We need the upper cover of a round robot vacuum cleaner, 344 mm across, 100,000 a year. Heights are from the floor, the nose points to -y. It is screwed from below to six posts with tops at 64 mm, at (±38, -142), (±154, 24) and (±122, 85). Ahead of y 12 a bumper with a lip of 166.3 mm inner radius moves back by 4 mm. A bin 219 mm wide, with its top at up to 63 mm, and at 58 mm along its sides beyond x ±101, slides out at the tail, and its catch hooks behind the wall up to 66.2 mm. The roof, at 80 mm, carries a bonded plate of 317 mm diameter and, hanging below, a lidar on four points at 65 mm and a key board at 71 mm; a 72.4 mm turret and a 32 mm button pass through. Air from a 190 mm² duct leaves on the left, and a loudspeaker sounds on the right. There a pin also reaches the reset switch, at y 49 and 61 mm up. At the tail, two charging contacts at x ±47 are screwed on at 72.5 mm, and a docking receiver at 72 mm looks out through a bonded window of 24 x 8 mm, centred 71 mm up.

This is a large visible cover with many fixing points, so I mould it in ABS, with a 2.2 mm side wall and a 2 mm roof. The wall leans in by 2.5 degrees, which also releases it from the tool. The slots, the reset hole and the small windows at the tail lie across that pull, and need slides on the left, on the right and at the tail. In front, only the roof remains, with a rim of 162 mm radius: that leaves 4.3 mm to the bumper's lip for its 4 mm of travel.

The tail is open up to 64 mm, so the bin's catch gets 2.2 mm of wall to hook behind. Two ribs under the roof end 0.3 mm above the bin's sides and keep it down. All bosses hang from the roof and take their screws from below, which keeps the top clean. The plate lies in a shallow seat with 0.3 mm round it.

Five slots on the left give about 700 mm² for the air, over three times the duct. The right side repeats the pattern as blind grooves, and only its middle slot, 60 mm long where the left one has 78 mm, is open for the sound. Small forks under the roof hold the leads from the tail.

The model, in FreeCAD:

```python
"""Upper shell."""

import math
import FreeCAD as App
import Part
from FreeCAD import Vector

WALL = 2
DRAFT = 0.6
FILLET = WALL / 2
RIB_FILLET = WALL / 4
PLAY = 0.3
BOSS = 6
PILOT = 2.3
SMALL_BOSS = 4.4
SMALL_PILOT = 1.7
BELLY_R = 143
SKIRT_Z, SKIRT_R, SHOULDER_Z, SHOULDER_R = 20, 172, 79, 169.4
ROOF, ROOF_TOP, TOP, PLATE_R, RIM_R, RIM_Z = 78, 80, 82, 158.5, 162, 74
SEAM_Y = 12
SHELL_SCREWS, SHELL_JOINT = [(s * x, y) for x, y in ((38, -142), (154, 24), (122, 85)) for s in (1, -1)], 64
GRILLE_Y, GRILLE_Z, GRILLE_PITCH, GRILLE_SLOT, GRILLE_FIELD = 76, 47.5, 6, 2.6, (88, 36)
RESET_Y = 49
RESET_Z = 61
SENSOR_EAR = 10
REAR_SENSOR = (160, 71)
LEAD_CLIPS = [(-72, 100), (-78, 35), (-78, -20)]
BAY_Y = 78.5
BAY_X = 110
LIDAR_EARS = [(26, 35.5), (26, -35.5), (-40, 24), (-40, -24)]
LIDAR_EAR_TOP = 65
TURRET_RING = 36.2
BUTTON_Y, BUTTON_D = -113, 32
PLATE_SPRUE = (0, 46)
KEY_Y = -88
KEY_TOP = 71
KEY_HOLES = [(24, -25), (-24, -25), (0, 24)]
CONTACT_ANGLE, CONTACT_R, CONTACT_TOP = 16, 171, 72.5
REAR_EYE = (-12, 12, 67, 75)
BIN_FRONT = 80
BIN_TOP = 56
BIN_HALF = (106, 109.5)
BIN_ROOM = 64
TANK_TOP = BIN_TOP + WALL
SIDES = (1, -1)
FAR = 400


def polar(r, angle):
    return r * math.cos(math.radians(angle)), r * math.sin(math.radians(angle))


def moved(points, by):
    return [(x + by[0], y + by[1]) for x, y in points]


def both(points):
    """The points and their mirror images across the centre line."""
    return [(s * x, y) for s in SIDES for x, y in points]


def narrowing(start, end, draft):
    return abs(end - start) * math.tan(math.radians(draft))


def rect(x0, x1, y0, y1, start, end):
    """An upright drafted block, from the level start, where it is widest, to the level end."""
    x0, x1 = sorted((x0, x1))
    wires = []
    for z, i in ((start, 0), (end, narrowing(start, end, DRAFT))):
        corners = [(x0 + i, y0 + i), (x1 - i, y0 + i), (x1 - i, y1 - i), (x0 + i, y1 - i), (x0 + i, y0 + i)]
        wires.append(Part.makePolygon([Vector(x, y, z) for x, y in corners]))
    return Part.makeLoft(wires, True, True)


def disc(d, centres, start, end, draft=0):
    """Upright round pins, from the level start, where they are widest, to the level end."""
    r, height, up = d / 2, abs(end - start), Vector(0, 0, end - start)
    if draft:
        return [Part.makeCone(r, r - narrowing(start, end, draft), height, Vector(x, y, start), up) for x, y in centres]
    return [Part.makeCylinder(r, height, Vector(x, y, start), up) for x, y in centres]


def stadium(wide, high, at, start, end, draft=DRAFT):
    """A slot along y, centred on at = (y, z), that runs in x from start, where it is widest, to end."""
    y, z = at
    half = (wide - high) / 2

    def outline(x, r):
        a, b = Vector(x, y - half, z - r), Vector(x, y + half, z - r)
        c, d = Vector(x, y + half, z + r), Vector(x, y - half, z + r)
        return Part.Wire([
            Part.LineSegment(a, b).toShape(),
            Part.Arc(b, Vector(x, y + half + r, z), c).toShape(),
            Part.LineSegment(c, d).toShape(),
            Part.Arc(d, Vector(x, y - half - r, z), a).toShape(),
        ])

    wire = outline(start, high / 2)
    if not draft:
        return Part.Face(wire).extrude(Vector(end - start, 0, 0))
    return Part.makeLoft([wire, outline(end, high / 2 - narrowing(start, end, draft))], True, True)


def footed(solid, level, r):
    """The solid, blended into the ceiling that it hangs from."""
    box = solid.BoundBox
    box.enlarge(r)
    slab = Part.makeBox(box.XLength + 2, box.YLength + 2, 1, Vector(box.XMin - 1, box.YMin - 1, level))
    joined = solid.fuse(slab)
    edges = [e for e in joined.Edges if abs(e.CenterOfMass.z - level) < 0.01 and box.isInside(e.CenterOfMass)]
    return joined.makeFillet(r, edges).cut(slab)


def bosses(body, centres, root, tip, d=BOSS, pilot=PILOT, floor=ROOF_TOP, foot=0):
    """Screw bosses; the pilot hole reaches from the tip to the floor."""
    pins = disc(d + 0.02 * abs(tip - root), centres, root, tip, DRAFT)
    if foot:
        pins = [footed(pin, root, foot) for pin in pins]
    return body.fuse(pins).cut(disc(pilot, centres, tip, floor, DRAFT * (abs(tip - floor) > 8)))


def spun(profile):
    """A profile of (radius, height), revolved about an upright axis."""
    wire = Part.makePolygon([Vector(r, 0, z) for r, z in [*profile, profile[0]]])
    return Part.Face(wire).revolve(Vector(0, 0, 0), Vector(0, 0, 1), 360)


def skin_r(z):
    """Radius of the side wall, which leans in toward the top."""
    return SKIRT_R + (SHOULDER_R - SKIRT_R) * (z - SKIRT_Z) / (SHOULDER_Z - SKIRT_Z)


def drum(inset, low, high):
    return Part.makeCone(skin_r(low) - inset, skin_r(high) - inset, high - low, Vector(0, 0, low))


def round_top(solid, z):
    return solid.makeFillet(FILLET, [e for e in solid.Edges if abs(e.CenterOfMass.z - z) < 0.01])


def shell_blank():
    """The upper shell before it is hollowed; in front it steps in behind the bumper."""
    blank = spun([(0, SKIRT_Z), (SKIRT_R, SKIRT_Z), (SHOULDER_R, SHOULDER_Z), (SHOULDER_R - 1.5, SHOULDER_Z + 1), (PLATE_R + 1, TOP), (PLATE_R + PLAY, TOP), (PLATE_R + PLAY, ROOF_TOP), (0, ROOF_TOP)])
    rim = Part.makeCone(RIM_R, RIM_R - 0.1, TOP + 1 - RIM_Z, Vector(0, 0, RIM_Z))
    return blank.cut(rect(-FAR, FAR, -FAR, SEAM_Y + 0.1, TOP + 1, RIM_Z).cut(rim))


def shell_room():
    return round_top(drum(2.2, SKIRT_Z, ROOF), ROOF)


tail_y, tail_z = REAR_SENSOR
shell = shell_blank()
shell = shell.cut(shell_room().cut(rect(-FAR, FAR, -FAR, SEAM_Y + WALL, ROOF + 1, RIM_Z)))
shell = shell.cut(round_top(disc(2 * RIM_R - 3.6, [(0, 0)], RIM_Z, ROOF, DRAFT)[0], ROOF))
shell = shell.cut(rect(-FAR, FAR, -FAR, SEAM_Y + 0.57, SKIRT_Z, RIM_Z))
shell = shell.cut(rect(-BAY_X - 0.8, BAY_X + 0.8, BAY_Y, FAR, SKIRT_Z, BIN_ROOM))

# Exhaust grille on the left, loudspeaker slot and reset hole on the right
field = stadium(*GRILLE_FIELD, (GRILLE_Y, GRILLE_Z), FAR / 2, -FAR / 2, 0)
shell = shell.cut(field.cut(drum(0.6, SKIRT_Z, ROOF)))
for row, long in enumerate((62, 72, 78, 72, 62), -2):
    at = (GRILLE_Y, GRILLE_Z + row * GRILLE_PITCH)
    shell = shell.cut(stadium(long, GRILLE_SLOT, at, SKIRT_R, BAY_X + 2))
    if row:
        groove = stadium(long, GRILLE_SLOT, at, -SKIRT_R, -BAY_X, 0)
        shell = shell.cut(groove.cut(drum(1, SKIRT_Z, ROOF)))
shell = shell.cut(stadium(60, GRILLE_SLOT, (GRILLE_Y, GRILLE_Z), -SKIRT_R, -BAY_X - 2))
shell = shell.cut(Part.makeCylinder(1, SKIRT_R - BELLY_R, Vector(-SKIRT_R, RESET_Y, RESET_Z), Vector(1, 0, 0)))

# Tail: charging contacts, docking receiver, and ribs that keep the bin down
x0, x1, z0, z1 = REAR_EYE
eye = Part.makeBox(x1 - x0, SKIRT_R - RIM_R, z1 - z0, Vector(x0, RIM_R, z0))
eye = eye.makeFillet(2, [e for e in eye.Edges if e.BoundBox.YLength > 1])
shell = shell.cut(eye)
x = polar(CONTACT_R, 90 - CONTACT_ANGLE)[0]
for s in SIDES:
    corner = Vector(min(s * (x - 8.8), s * (x + 8.1)), PLATE_R - 3, CONTACT_TOP - 6.2)
    shell = shell.cut(Part.makeBox(8.8 + 8.1, SKIRT_R - PLATE_R + 3, 6.2 + 0.1, corner))
    rib = rect(s * (BIN_HALF[0] - 4), s * (BIN_HALF[0] - 2.2), BIN_FRONT + 3, 125, ROOF, TANK_TOP + PLAY)
    shell = shell.fuse(footed(rib, ROOF, RIB_FILLET))
shell = bosses(shell, both([polar(CONTACT_R - 15.4, 90 - CONTACT_ANGLE)]), ROOF, CONTACT_TOP, SMALL_BOSS, SMALL_PILOT)
shell = bosses(shell, [(-SENSOR_EAR, tail_y)], ROOF, tail_z + 1)

# Openings and bosses under the top plate
shell = shell.cut(disc(2 * (TURRET_RING + PLAY), [(0, 0)], ROOF, ROOF_TOP))
shell = shell.cut(disc(BUTTON_D + 2 * PLAY, [(0, BUTTON_Y)], ROOF, ROOF_TOP))
shell = shell.cut(disc(8, [PLATE_SPRUE], ROOF, ROOF_TOP))
shell = bosses(shell, SHELL_SCREWS, ROOF, SHELL_JOINT, foot=RIB_FILLET)
shell = bosses(shell, LIDAR_EARS, ROOF, LIDAR_EAR_TOP)
shell = bosses(shell, moved(KEY_HOLES, (0, KEY_Y)), ROOF, KEY_TOP)

# Forks into which the tail's leads are pressed
for x, y in LEAD_CLIPS:
    shell = shell.fuse([rect(x + s * 1.2, x + s * 2.6, y - 2.5, y + 2.5, ROOF, ROOF - 7) for s in SIDES])

result = shell.removeSplitter()
Part.show(result)
```
